- Lengthwise stiffener beside the battery bay of a camera aircraft; one kind serves both sides, 300 a year.
- Datum: rear face of the front bulkhead, at the fuselage's widest line. The rear bulkhead is 422 mm behind. The bulkheads are 6 and 3 mm thick, with slots 8.2 mm high, 4.4 and 3.2 mm wide, centred at −36 and +46 mm.
- The shell's inside lies at about +63 and −55 mm at the front, +79 and −63 mm at mid-length. A hatch sill lines its top for the first 244 mm.
- Crossing it (distance aft, height): wing tubes of 27 mm at 267, +60 and 14 mm at 387, +54; wing leads at 346, +57; signal leads at 271, +32; a switch socket of 30 × 15 mm at 399, +18.5.
- A 3 mm deck rests at +29 mm, on 16 mm tabs at 303 and 363 mm.
- Each wing lifts with up to 130 N through the tubes.

Every interface is a hole, slot or edge in one plane, so this is a sheet part. Laser-cut 3 mm birch plywood glues well to shell, bulkheads and tubes, and needs no tool.

The full 130 N on the larger tube presses the wood with 130 / (27 × 3) = 1.6 MPa, which plywood bears easily.

The upper and lower edges follow the shell's inside, and the top is cut lower under the sill. Tabs 8 mm high reach 6 and 3 mm into the two bulkheads, so they locate the frame before the glue sets. Only sideways at the front do they leave 4.4 − 3 = 1.4 mm of play: there the frame is held outward, against the slots' outer edges, until the glue has set.

Three windows, 96 × 74, 112 × 84 and 124 × 50 mm, take out weight between the loaded places. Their 16 mm corners avoid sharp starts for cracks. The socket's opening is cut in both frames, though only one side uses it: one drawing then serves both.

The model, in CadQuery:

```python
"""Side frame, drawn flat: the sketch's x is the aircraft's y (aft), its y the aircraft's z (up).
The brief's datum lies at y = -177, z = 280 of the aircraft; the sheet's middle plane is at 0."""

import math
import cadquery as cq

PLY, TAB, TAB_PLAY = 3, 16, 0.2  # plywood of ribs and frames, its tabs and their play in a slot
THICK_PLY = 6
BOND = 0.05
FIT = 0.25
HULL = [(-426, 29, 246, 304, 275, 0), (-405, 41, 234, 316, 275, 0), (-368, 54, 221, 330, 275, 0), (-316, 66, 211, 346, 276, 0.3),
        (-245, 81, 202, 364, 277, 1), (-170, 91, 197, 377, 279, 1.7), (-60, 95, 195, 386, 280, 2), (235, 95, 195, 386, 280, 2),
        (345, 81, 222, 382, 300, 1.3), (480, 60, 270, 378, 324, 0.7), (620, 46, 298, 378, 339, 0.3), (730, 40, 308, 380, 345, 0.1),
        (850, 33, 317, 378, 348, 0), (920, 23, 327, 371, 349, 0), (950, 10, 339, 359, 349, 0)]
SHELL = 1.4
BACK_Z = 386
HATCHES = (((-168, 350), (62, 371)), ((112, 369), (335, 361)), ((364, 370), (518, 367)))  # over packs, avionics and radios: ends of each sill, y and z
SILL_W = 5
SILL_T = 1.2
GASKET_GAP = 1.1
SILL_INSET = SHELL + GASKET_GAP + SILL_T  # of the sill's underside
BULKHEAD_Y = (-183, 245, 342, 560)
BULKHEAD_T = (THICK_PLY, PLY, PLY, THICK_PLY)
BULKHEAD_REAR = [y + t for y, t in zip(BULKHEAD_Y, BULKHEAD_T)]
FRAME_X, FRAME_TABS = 77, (244, 326)  # inner face of the side frames, heights of their tabs
FRAME_WINDOWS = [(-112, 285, 96, 74), (4, 290, 112, 84), (138, 268, 124, 50)]  # y, z, length, height
SIGNAL_HOLE = (94, 312, 12)  # y, z and diameter: for the signal leads
AVIONICS_Z = 309
AVIONICS_TABS = (126, 186)
WING_Z, INCIDENCE = 335, 2
MAIN_TUBE = (90, 8.5, 27)
REAR_TUBE = (210, 6.5, 14)
PLUG_Y = 169
PLUG_Z = 8
POWER_PLUG = (30, 15)
ISOLATOR_Y = 222
ISOLATOR_Z = 298.5
WING = cq.Location((0, 0, WING_Z), (1, 0, 0), -INCIDENCE)
SHEET = cq.Plane.named("XY", (0, 0, -PLY / 2))


def along(rows, s):
    """The row at s, on curves through the given rows that never overshoot them."""
    rates = [[(v - u) / (b[0] - a[0]) for u, v in zip(a, b)] for a, b in zip(rows, rows[1:])]
    slopes = [rates[0], *([2 * p * q / (p + q) if p * q > 0 else 0 for p, q in zip(a, b)] for a, b in zip(rates, rates[1:])), rates[-1]]
    k = min(max(sum(r[0] <= s for r in rows) - 1, 0), len(rows) - 2)
    h = rows[k + 1][0] - rows[k][0]
    t = (s - rows[k][0]) / h
    return [(1 + 2 * t) * (1 - t) ** 2 * a + t * (1 - t) ** 2 * h * p + t * t * (3 - 2 * t) * b + t * t * (t - 1) * h * q
            for a, b, p, q in zip(rows[k], rows[k + 1], slopes[k], slopes[k + 1])][1:]


def stations(a, b, step=15):
    count = max(round((b - a) / step), 4)
    return [a + (b - a) * k / count for k in range(count + 1)]


def hull_row(y, inset=0):
    """Half width, belly, back, widest line, and the powers of x and z: flanks are flat, back and belly keep their draft."""
    (wide, low, high, mid, full), ahead = along(HULL, y), along(HULL, y + 1)
    return [v + way * inset * math.hypot(1, a - v) for v, a, way in zip((wide, low, high), ahead, (-1, 1, -1))] + [mid, 2 + full / 10, 2 + 1.2 * full]


def hull_height(x, y, side, inset):
    wide, low, high, mid, m, n = hull_row(y, inset)
    return mid + ((high if side > 0 else low) - mid) * (1 - (x / wide) ** m) ** (1 / n)


def in_wing(y, z):
    """y and z in the aircraft of a line along the wing."""
    return tuple((WING * cq.Location((0, y, z))).toTuple()[0][1:])


y0, y1 = BULKHEAD_REAR[0], BULKHEAD_Y[1]
top, bottom = ([(y, hull_height(FRAME_X + PLY, y, side, SHELL + 2 * BOND)) for y in stations(y0, y1)] for side in (1, -1))
under_sill = [(y, hull_height(FRAME_X + PLY, y, 1, SILL_INSET + BOND)) for y in stations(y0 - 1, HATCHES[0][1][0] + SILL_W + 1)]

frame = (
    cq.Workplane(SHEET)
    .spline(bottom, parameters=list(range(len(bottom))))
    .lineTo(*top[-1])
    .spline(top[-2::-1], parameters=list(range(len(top))), includeCurrent=True)
    .close()
    .extrude(PLY)
)
sill = (
    cq.Workplane(SHEET)
    .spline(under_sill, parameters=list(range(len(under_sill))))
    .lineTo(under_sill[-1][0], BACK_Z)
    .lineTo(y0 - 1, BACK_Z)
    .close()
    .extrude(PLY)
)
frame = frame.cut(sill)

for y, length in zip((y0, y1), BULKHEAD_T):
    tabs = cq.Workplane(SHEET).pushPoints([(y, z) for z in FRAME_TABS]).rect(2 * length, TAB / 2).extrude(PLY)
    frame = frame.union(tabs)

for y, z, length, height in FRAME_WINDOWS:
    window = cq.Workplane("XY").box(length, height, 2 * PLY).edges("|Z").fillet(16)
    frame = frame.cut(window.translate((y, z, 0)))

openings = cq.Workplane("XY", origin=(0, 0, -PLY)).pushPoints([SIGNAL_HOLE[:2]]).circle(SIGNAL_HOLE[2] / 2)
for y, z, d in (MAIN_TUBE, REAR_TUBE):
    openings = openings.pushPoints([in_wing(y, z)]).circle((d + FIT) / 2)
openings = (
    openings
    .pushPoints([in_wing(PLUG_Y, PLUG_Z)])
    .slot2D(30, 16)
    .pushPoints([(y, AVIONICS_Z + PLY / 2) for y in AVIONICS_TABS])
    .rect(TAB + TAB_PLAY, PLY + TAB_PLAY)
    .pushPoints([(ISOLATOR_Y, ISOLATOR_Z)])
    .rect(POWER_PLUG[0] + TAB_PLAY, POWER_PLUG[1] + TAB_PLAY)
    .extrude(2 * PLY)
)

result = frame.cut(openings)
```
